This housing joins a painting robot's elbow to its forearm and encloses three motors. Origin: elbow axis on the forearm's centreline; x along the forearm, y down, z away from the lower arm.

- Elbow reducer: flange 170 across at z −40, eight M12 on a 130 circle, 60 cable bore.
- Motor plate at x 490: outline of radius 124 with a 104 lobe 34 lower; nine M8 and two 6 mm dowels on a 224 circle. Its motors, 80 square, reach 280 back; one lies 80 below centre, two 65 out at 120° to it.
- Service cover on the elbow axis at z 100: 208 across, 160 opening, six M6 on a 186 circle.
- Stop post, M10, on the reducer's side at radius 118, 7° above the x axis; cable clamp, M8, at x 62.
- Lower arm: its hub, of radius 143 round the elbow axis, reaches z −109, and its body z −141. The housing swings past both.

Peak elbow torque is 2,450 Nm. The shoulder lifts every kilogram. The inside is held above the pressure of a solvent-laden booth. 150 a year.

Two parallel machined faces with a third square to them, a closed inside and low weight point to one hollow casting. Sand-cast A356 is light, and one core, carried through the cover's opening, the motor end and the cable way, forms the whole room.

Strength does not set the wall. At the neck a shell of 8 mm has a section modulus of roughly 300,000 mm³, so 2,450 Nm gives about 8 MPa. I take 8 mm so that the metal fills the mould.

The reducer bolts through a 20 mm flange with spot-faced seats, and a 4 mm deep bore centres it. From there the body swells toward the motor end, where the core opens round each motor so that all three slide in with their plate.

Under the service cover the land is hollowed to an 8 mm lip with a 14 mm boss at each screw, so it freezes with the walls. Faces carry about 3 mm of stock for milling.

The model, in FreeCAD:

```python
"""Elbow housing."""

import math
import FreeCAD as App
import Part
from FreeCAD import Vector

ARM_Y = 195  # shoulder's output face from the swivel axis
# hollow cycloidal reducer 100C, 36:1, 980 Nm
RV_OUT, RV_BORE, RV_CASE_PCD = 170, 60, 230
RV_OUT_PCD, RV_OUT_N, RV_OUT_M = 130, 8, 12
OUT_PILOT = 4
SERVO_SQUARE = 80
WRIST_MODULE, ROLL_TEETH, TUBE_TEETH, WRIST_PINION = 1.5, 90, 70, 17
POST_SCREW = 10
DAMPER_T = 3
STUD_L = 10  # of the M8 studs on the clips
ELBOW_FACE = -155
LAND = 24
LAND_T, LAND_WALL, LAND_BOSS = 8, 9, 14  # a cored land: its lip, the wall that carries it, and the boss round each screw
ELBOW_Z, ELBOW_R, ELBOW_FLANGE, ELBOW_SIDE, ELBOW_WINDOW, ELBOW_WALL = -ELBOW_FACE - ARM_Y, 134, 20, 100, 160, 8
ELBOW_ROWS = ((40, -112, 116, -34, 88, 3), (110, -112, 126, -36, 94, 3), (142, -112, 131, -42, 102, 3), (180, -112, 134, -92, 112, 3), (225, -112, 135, -116, 118, 3), (290, -114, 135, -120, 120, 3),
              (400, -119, 135, -121, 121, 2.6), (480, -121, 134, -121, 121, 2))
PLATE_X = 490
EGG = (124, 104, 34)
JOINT_PCD = 224
PITCH = {3: 0.5, 4: 0.7, 5: 0.8, 6: 1, 8: 1.25, 10: 1.5, 12: 1.75, 16: 2, 20: 2.5}
TAP_DRILL = {3: 2.5, 4: 3.3, 5: 4.2, 6: 5, 8: 6.8, 10: 8.5, 12: 10.2, 16: 14, 20: 17.5}
CLEARANCE = {3: 3.4, 4: 4.5, 5: 5.5, 6: 6.6, 8: 9, 10: 11, 12: 13.5, 16: 17.5, 20: 22}  # ISO 273 medium
STOCK, DRAFT = 3, 1.05  # on sand castings
HERE = App.Placement()
FLIP = App.Placement(Vector(0, 0, 0), App.Rotation(Vector(1, 0, 0), 180))
UPRIGHT = App.Placement(Vector(0, 0, 0), App.Rotation(Vector(1, 0, 0), 90))


def sin(degrees):
    return math.sin(math.radians(degrees))


def cos(degrees):
    return math.cos(math.radians(degrees))


def tan(degrees):
    return math.tan(math.radians(degrees))


def pos(point):
    return App.Placement(point, App.Rotation())


def lift(z):
    return pos(Vector(0, 0, z))


def spin(degrees):
    return App.Placement(Vector(0, 0, 0), App.Rotation(Vector(0, 0, 1), degrees))


ON_END = spin(90) * UPRIGHT  # z along x, x along y, y along z


def polar(radius, degrees):
    return Vector(radius * cos(degrees), radius * sin(degrees), 0)


def circle(pcd, count, start=0):
    return [polar(pcd / 2, start + 360 * k / count) for k in range(count)]


def arc(a, b, c):
    return Part.Arc(a, b, c).toShape()


def outline(points):
    """A face through points (x, y); a third number rounds that corner."""
    spots = [Vector(p[0], p[1], 0) for p in points]
    corners = []
    for k, p in enumerate(points):
        spot = spots[k]
        if len(p) > 2:
            radius = p[2]
            a = (spots[k - 1] - spot).normalize()
            b = (spots[(k + 1) % len(spots)] - spot).normalize()
            angle = a.getAngle(b) / 2
            reach = radius / math.tan(angle)
            middle = spot + (a + b).normalize() * (radius / math.sin(angle) - radius)
            corners.append((spot + a * reach, middle, spot + b * reach))
        else:
            corners.append((spot,))
    edges = []
    for k, corner in enumerate(corners):
        if len(corner) == 3:
            edges.append(arc(*corner))
        edges.append(Part.LineSegment(corner[-1], corners[(k + 1) % len(corners)][0]).toShape())
    return Part.Face(Part.Wire(edges))


def turn(profile, at=HERE):
    """Revolves a profile (r, z) about the z axis of a place."""
    half = outline(profile).transformed(UPRIGHT.toMatrix())
    return half.revolve(Vector(0, 0, 0), Vector(0, 0, 1), 360).transformed(at.toMatrix())


def raise_(face, low, high, at=HERE):
    """Extrudes a flat face from one height of a place to another."""
    return face.extrude(Vector(0, 0, high - low)).transformed((at * lift(low)).toMatrix())


def disc(d, low, high, at=HERE):
    return Part.makeCylinder(d / 2, high - low, Vector(0, 0, low)).transformed(at.toMatrix())


def clear(face, spots, screw, depth):
    """Clearance holes for a screw."""
    return [disc(CLEARANCE[screw], -depth - 0.4, 0.2, face * pos(spot)) for spot in spots]


def stepped(face, spots, d, depth, end_d, end):
    profile = [(0, 0.2), (d / 2, 0.2), (d / 2, -depth), (end_d / 2, -depth), (end_d / 2, -end), (0, -end)]
    return [turn(profile, face * pos(spot)) for spot in spots]


def tapped(face, spots, screw, depth):
    return stepped(face, spots, screw, depth, TAP_DRILL[screw], depth + 3 * PITCH[screw])


def reamed(face, spots, d, depth):
    return stepped(face, spots, d, depth, d - 0.25, depth + 1)


def bored(face, d, depth, lead=1, above=0):
    """A pilot or a seat, H7, with its lead-in."""
    r = d / 2
    return [turn([(0, above), (r, above), (r, 0), (r + lead, 0), (r, -lead), (r, -depth), (0, -depth)], face)]


def faced(face, d, above=STOCK + 1):
    """Takes a casting's stock off a round face."""
    return [disc(d, 0, above, face)]


def spot_faced(face, spots, d, above=STOCK + 2):
    return [disc(d, 0, above, face * pos(spot)) for spot in spots]


def smooth(rows, count):
    """Rows at even steps, on curves that pass through the given ones and never overshoot them."""
    steps = [math.hypot(b[0] - a[0], max(abs(v - u) for u, v in zip(a[1:5], b[1:5]))) for a, b in zip(rows, rows[1:])]
    rates = [[(v - u) / h for u, v in zip(a, b)] for a, b, h in zip(rows, rows[1:], steps)]
    slopes = [rates[0], *([2 * p * q / (p + q) if p * q > 0 else 0 for p, q in zip(a, b)] for a, b in zip(rates, rates[1:])), rates[-1]]
    out = []
    for i in range(count):
        s, k = i * sum(steps) / (count - 1), 0
        while k < len(steps) - 1 and s > steps[k]:
            s, k = s - steps[k], k + 1
        t, h = s / steps[k], steps[k]
        out.append([(1 + 2 * t) * (1 - t) ** 2 * a + t * (1 - t) ** 2 * h * p + t * t * (3 - 2 * t) * b + t * t * (t - 1) * h * q
                    for a, b, p, q in zip(rows[k], rows[k + 1], slopes[k], slopes[k + 1])])
    return out


def spaced(line, count):
    """count + 1 points at even steps along a fine polyline."""
    run = [0]
    for a, b in zip(line, line[1:]):
        run.append(run[-1] + (b - a).Length)
    points, i = [], 0
    for k in range(count + 1):
        s = run[-1] * k / count
        while i < len(line) - 2 and s >= run[i + 1]:
            i += 1
        points.append(line[i] + (line[i + 1] - line[i]) * ((s - run[i]) / (run[i + 1] - run[i])))
    return points


def spline(points, start, end):
    """A cubic spline through points at parameters 0, 1, 2...; start and end are its derivatives there."""
    n = len(points) - 1
    first, last = points[0] + start * (1 / 3), points[-1] - end * (1 / 3)
    # the inner poles solve a tridiagonal system
    inner = [p * 12 for p in points[1:-1]]
    inner[0] = inner[0] - first * 3
    inner[-1] = inner[-1] - last * 3
    pivots = [7.0] + [8.0] * (n - 3) + [7.0]
    for i in range(1, n - 1):
        factor = 2 / pivots[i - 1]
        pivots[i] -= 2 * factor
        inner[i] = inner[i] - inner[i - 1] * factor
    inner[-1] = inner[-1] * (1 / pivots[-1])
    for i in range(n - 3, -1, -1):
        inner[i] = (inner[i] - inner[i + 1] * 2) * (1 / pivots[i])
    curve = Part.BSplineCurve()
    curve.buildFromPolesMultsKnots([points[0], first, *inner, last, points[-1]], [4] + [1] * (n - 1) + [4], [float(k) for k in range(n + 1)], False, 3)
    return curve.toShape()


def section(x, y0, y1, z0, z1, fullness):
    """A casting's outline across x: widest at the parting, from which both halves lean in by the draft."""
    y, wide, edges = (y0 + y1) / 2, (y1 - y0) / 2, []
    for high in (z1, z0):
        lean = tan(1.5 * DRAFT) * abs(high)
        line = []
        for k in range(361):
            c, s = cos(k / 2), sin(k / 2)
            r = (abs(c) ** fullness + abs(s) ** fullness) ** (1 / fullness)
            c, s = c / r, s / r
            line.append(Vector(x, y + (wide - lean * s) * c, high * s))
        points = spaced(line, 12)
        step = (points[1] - points[0]).Length
        start, end = (Vector(0, -lean, way * high).normalize() * step for way in (1, -1))
        edges.append(spline(points, start, end))
    return Part.Wire(edges)


def hull(rows, wall=0):
    """A smooth body along x through rows (x, y0, y1, z0, z1, fullness); with a wall, the room inside it."""
    rows = smooth(rows, 24)
    near = [(rows[max(k - 1, 0)], rows[min(k + 1, len(rows) - 1)]) for k in range(len(rows))]
    rows = [(r[0], *(r[i] + wall * min(math.hypot(1, (b[i] - a[i]) / (b[0] - a[0])), 2) * (1 if i % 2 else -1) for i in range(1, 5)), r[5]) for r, (a, b) in zip(rows, near)]
    return Part.makeLoft([section(*r) for r in rows], True, False, False, 8)


def hub(radius, low, high, parting, edge):
    """A drum along the pull, with draft from the parting and a rounded upper edge."""
    return turn([(0, low), (radius - (parting - low) * tan(DRAFT), low), (radius, parting), (radius - (high - parting) * tan(DRAFT), high, edge), (0, high)])


def land(low):
    """The raised frame that a cover lies on."""
    radius, height = ELBOW_WINDOW / 2 + LAND, ELBOW_SIDE + STOCK - low
    return Part.makeCone(radius + height * tan(DRAFT), radius, height, Vector(0, 0, low))


def land_relief():
    """The part of a core that hollows that frame between its screws, so that it freezes with the walls round it."""
    radius, boss, corner = ELBOW_WINDOW / 2 + LAND - LAND_WALL, LAND_BOSS / 2, 3
    pitch_r = (ELBOW_WINDOW + LAND + 2) / 2
    inside = radius - corner
    gap = math.degrees(math.acos((inside ** 2 + pitch_r ** 2 - (boss + corner) ** 2) / (2 * inside * pitch_r)))
    edges = []
    for bearing in range(30, 390, 60):
        spot = polar(pitch_r, bearing)
        rounds = []
        for side in (-1, 1):
            centre = polar(inside, bearing + side * gap)
            outer = polar(radius, bearing + side * gap)
            inner = spot + (centre - spot) * (boss / (boss + corner))
            middle = centre + (outer + inner - centre * 2).normalize() * corner
            rounds.append((outer, middle, inner))
        before, after = rounds
        edges += [arc(*before), arc(before[2], polar(pitch_r - boss, bearing), after[2]), arc(after[2], after[1], after[0]),
                  arc(after[0], polar(radius, bearing + 30), polar(radius, bearing + 60 - gap))]
    relief = raise_(Part.Face(Part.Wire(edges)), -LAND, 0)
    relief = relief.makeFillet(2, [e for e in relief.Edges if e.BoundBox.ZMin > -1])
    return relief.transformed(lift(ELBOW_SIDE - LAND_T).toMatrix())


def wrist_shafts():
    """Bearing from below and radius of the shafts of roll, bend and tool axis."""
    return [(bearing, WRIST_MODULE * (teeth + WRIST_PINION) / 2) for bearing, teeth in ((0, ROLL_TEETH), (120, TUBE_TEETH), (240, TUBE_TEETH))]


SHAFTS = [spin(bearing) * pos(Vector(radius, 0, 0)) for bearing, radius in wrist_shafts()]  # on a face across the forearm whose x points down
JOINT = pos(Vector(PLATE_X, 0, 0)) * ON_END  # the housing's face for the motor plate
JOINT_SPOTS = [polar(JOINT_PCD / 2, gap + step) for gap in (60, 180, 300) for step in (-27, 0, 27)]
JOINT_DOWELS = [polar(JOINT_PCD / 2, bearing) for bearing in (73.5, 286.5)]
HATCH_SPOTS = circle(ELBOW_WINDOW + LAND + 2, 6, 30)
RIM = lift(ELBOW_Z - OUT_PILOT) * FLIP
FLOOR = lift(ELBOW_Z + ELBOW_FLANGE)
OUT_SPOTS = circle(RV_OUT_PCD, RV_OUT_N, 180 / RV_OUT_N)
CLIP_SPOT = Vector(62, 0, 0)
ELBOW_CUTS = (
    # the seat for the reducer's output flange
    faced(RIM, 2 * ELBOW_R + 2),
    bored(RIM, RV_OUT, OUT_PILOT, above=STOCK),
    spot_faced(FLOOR, OUT_SPOTS, 27, 3),
    clear(FLOOR, OUT_SPOTS, RV_OUT_M, ELBOW_FLANGE),
    tapped(RIM, [polar(RV_CASE_PCD / 2 + DAMPER_T, 7)], POST_SCREW, 17.5),
    # a spot face and a tapped hole for a clip's stud
    spot_faced(FLOOR, [CLIP_SPOT], 20, STOCK),
    tapped(FLOOR, [CLIP_SPOT], 8, STUD_L + 2),
    # the gasket's land is faced; the window stays as it is cored
    faced(lift(ELBOW_SIDE), ELBOW_WINDOW + 2 * LAND + 8),
    tapped(lift(ELBOW_SIDE), HATCH_SPOTS, 6, 10.5),
    faced(JOINT, 2 * sum(EGG[1:]) + 6, 6),
    tapped(JOINT, JOINT_SPOTS, 8, 16),
    reamed(JOINT, JOINT_DOWELS, 6, 10),
)


def egg():
    """The outline of the joint between elbow housing and forearm: its lobe takes the roll axis's motor."""
    radius, lobe, offset = EGG
    angle = math.degrees(math.acos((radius - lobe) / offset))
    big, small = ([Vector(x + r * cos(angle), side * r * sin(angle), 0) for side in (1, -1)] for x, r in ((0, radius), (offset, lobe)))
    return Part.Face(Part.Wire([
        arc(big[0], Vector(-radius, 0, 0), big[1]),
        Part.LineSegment(big[1], small[1]).toShape(),
        arc(small[1], Vector(offset + lobe, 0, 0), small[0]),
        Part.LineSegment(small[0], big[0]).toShape(),
    ]))


def flange(face, thickness):
    """A flange that stands upright in the mould, with stock on its face and draft on both sides."""
    reach = 125
    ridge = STOCK - 1 + reach * tan(DRAFT)
    side = ridge - 2 * reach * tan(DRAFT)
    front, back = PLATE_X, PLATE_X - thickness
    points = [(front + side, -2 * reach), (front + ridge, 0), (front + side, 2 * reach), (back - side, 2 * reach), (back - ridge, 0), (back - side, -2 * reach)]
    wedge = Part.Face(Part.makePolygon([Vector(x, -300, z) for x, z in points + points[:1]])).extrude(Vector(0, 600, 0))
    return raise_(face, -thickness - 10, 10, JOINT).common(wedge)


def elbow_outside():
    part = hull(ELBOW_ROWS)
    for piece in (hub(ELBOW_R, ELBOW_Z - OUT_PILOT - STOCK, ELBOW_SIDE - 10, 0, 28), land(50), flange(egg(), 22)):
        part = part.fuse(piece).removeSplitter()
    return part


def elbow_core():
    floor = ELBOW_Z + ELBOW_FLANGE + 2
    part = hull(ELBOW_ROWS, wall=ELBOW_WALL)
    part = part.cut(disc(2 * ELBOW_R + 4, -80, floor))
    part = part.cut(disc(400, -22, 0, JOINT))
    # leaves a frame under the land for the cover's screws
    part = part.cut(disc(ELBOW_WINDOW + 2 * (LAND - 2), ELBOW_SIDE - 17, ELBOW_SIDE + 5))
    pieces = [
        turn([(0, -90), (RV_BORE / 2 + 2, -90), (RV_BORE / 2 + 2, floor), (ELBOW_R - 10, floor, 8), (ELBOW_R - 10, ELBOW_SIDE - 19, 22), (0, ELBOW_SIDE - 19)]),
        disc(ELBOW_WINDOW, 40, ELBOW_SIDE + 45),
        land_relief(),
        disc(JOINT_PCD - 30, -40, 45, JOINT),
    ]
    w = (SERVO_SQUARE + 4) / 2
    for shaft in SHAFTS:
        pieces.append(raise_(outline([(-w, -w, 14), (w, -w, 14), (w, w, 14), (-w, w, 14)]), -100, 45, JOINT * shaft))
    for piece in pieces:
        part = part.fuse(piece).removeSplitter()
    return part


result = elbow_outside().cut(elbow_core())
for tools in ELBOW_CUTS:
    result = result.cut(tools)
result = result.removeSplitter()
Part.show(result)
```
